Design the rear frame of a chiller's cabinet, 2,500 a year, which stands on a base 16.5 mm above the bench, carries a deck's underside at 498.8 mm, and shares 456 N with a front frame. Measured from the bench, the centreline and the cabinet's rear face, a 230 mm wide shelf meets its front at 280 mm, the deck's M4 studs point down at ±90 mm, 14 mm forward, a 22 mm round drain body comes down with the bath to 299 mm on the centreline, and a cable is tied to one side at 345 mm. A 1.2 mm rear panel lies behind, with M4 screws on the centreline at 204 mm and, into the shelf, at 267 mm, and air slots 221 mm wide from 23 to 210 mm up (193 mm in the middle 53 mm); the side panels' flanges leave 240 mm of width.

Deck, shelf, drain and outgoing air all meet in this frame. It is laser cut from 1.5 mm DC01 steel, bent into a shallow tray with 22 mm flanges, and powder coated with the welded frame. Its 238 mm width leaves 1 mm to each side panel's flange.

A 26 mm slot, open at the top, lets the drain body come down with the bath. It ends 0.5 mm below the body and so backs it.

The air outlet is 218 mm wide. A 54 mm tongue hangs into its top edge and holds the lower screw's clinch nut. Beside the outlet only two 10 mm strips with their flanges remain, about 90 mm² together. Even the whole 456 N would load them to just 5 N/mm².

The deck's studs pass 7 mm holes, which allow for errors of bending and welding. Two 30 x 40 mm windows below them admit a spanner.

CAD program (build123d, mm):

```python
"""Rear frame."""

from build123d import *

DECK_Z = 500
FOOT_H = 15
SKIN_T, SHEET_T, FLANGE = 1.2, 1.5, 22
BASE_Z, UNDER_DECK = FOOT_H + SHEET_T, DECK_Z - SKIN_T
INNER_W = 238
DECK_STUDS = [(x, y) for x in (14, 431) for y in (-90, 90)]
FRAME_TIE = (15.5, 345)
REAR_SCREWS = [(0, 204), (0, 267)]
M3_CLEAR = 3.4
M4_WIDE, STUD_WIDE = 5.2, 7  # holes that take up the scatter of bends and welds
CLINCH = {4: (5.4, 7.9, 2), 6: (8.7, 11, 4)}  # shank, body, height
DRAIN_Z = 299
DRAIN_D = 22
CUT = Mode.SUBTRACT


def level(z):
    return Plane.XY.offset(z)


def across(x):
    return Plane.YZ.offset(x)


def along(y):
    return Plane.XZ.offset(-y)


def block(xs, ys, zs, mode=Mode.ADD):
    with Locations(tuple(sum(span) / 2 for span in (xs, ys, zs))):
        Box(*(abs(b - a) for a, b in (xs, ys, zs)), mode=mode)


def rods(plane, d, spots, length, taper=0, mode=Mode.ADD):
    with BuildSketch(plane) as sketch, Locations(*spots):
        Circle(d / 2)
    extrude(sketch.sketch, length, taper=taper, mode=mode)


def holes(plane, d, spots, reach=2):
    rods(plane.offset(-reach), d, spots, 2 * reach, mode=CUT)


def pads(plane, size, spots, length, r=0, taper=0, mode=Mode.ADD):
    """Rectangles with corner radius r; half their width makes slots or circles of them."""
    with BuildSketch(plane) as sketch, Locations(*spots):
        if not r:
            Rectangle(*size)
        elif r < min(size) / 2:
            RectangleRounded(*size, r)
        elif size[0] == size[1]:
            Circle(r)
        else:
            SlotOverall(max(size), min(size), rotation=90 * (size[1] > size[0]))
    extrude(sketch.sketch, length, taper=taper, mode=mode)


def windows(plane, size, spots, r=1, reach=2):
    pads(plane.offset(-reach), size, spots, 2 * reach, r, mode=CUT)


def folded(plane, corners, t, start, end):
    """Sheet bent round outside corners that run anticlockwise; the inside radius is one thickness."""
    with BuildSketch(plane.offset(start)) as section:
        with BuildLine():
            FilletPolyline(*corners, radius=2 * t)
            offset(amount=t, side=Side.LEFT)
        make_face()
    extrude(section.sketch, end - start, dir=plane.z_dir)


def pan(plane, length, width, depth, t):
    """Sheet on the plane with four flanges, relieved and closed at the corners."""
    relief = 2 * t + 0.5
    with BuildPart() as part:
        for side, span, run, gap in ((Plane.XZ, length / 2, width / 2, t + 0.2), (Plane.YZ, width / 2, length / 2, 0)):
            folded(side, [(-span, depth), (-span, 0), (span, 0), (span, depth)], t, relief - run, run - relief)
            pads(side.offset(gap - run), (t, depth - relief), [(s * (span - t / 2), (depth + relief) / 2) for s in (-1, 1)], 2 * (run - gap))
    add(plane.location * part.part)


def deck_fixings(x, studs):
    holes(level(UNDER_DECK), STUD_WIDE, studs)
    windows(across(x), (30, 40), [(y, DECK_Z - 40) for _, y in studs], 5)  # for the spanner


with BuildPart() as part:
    pan(Plane((SKIN_T, 0, (BASE_Z + UNDER_DECK) / 2), (0, 1, 0), (1, 0, 0)), INNER_W, UNDER_DECK - BASE_Z, FLANGE, SHEET_T)
    windows(across(SKIN_T), (218, 168), [(0, 111)], 3)  # air outlet
    windows(across(SKIN_T), (82, 40), [(-68, 192), (68, 192)], 3)
    block((0, 2 * FLANGE), (-13, 13), (DRAIN_Z - DRAIN_D / 2 - 0.5, DECK_Z), CUT)  # the drain comes down this gap, whose end backs it
    holes(across(SKIN_T), CLINCH[4][0], REAR_SCREWS[:1])
    holes(across(SKIN_T), M4_WIDE, REAR_SCREWS[1:])
    holes(along(-INNER_W / 2), M3_CLEAR, [(FRAME_TIE[0] + s * 3.5, FRAME_TIE[1]) for s in (-1, 1)])
    deck_fixings(SKIN_T, DECK_STUDS[:2])

result = part.part
```
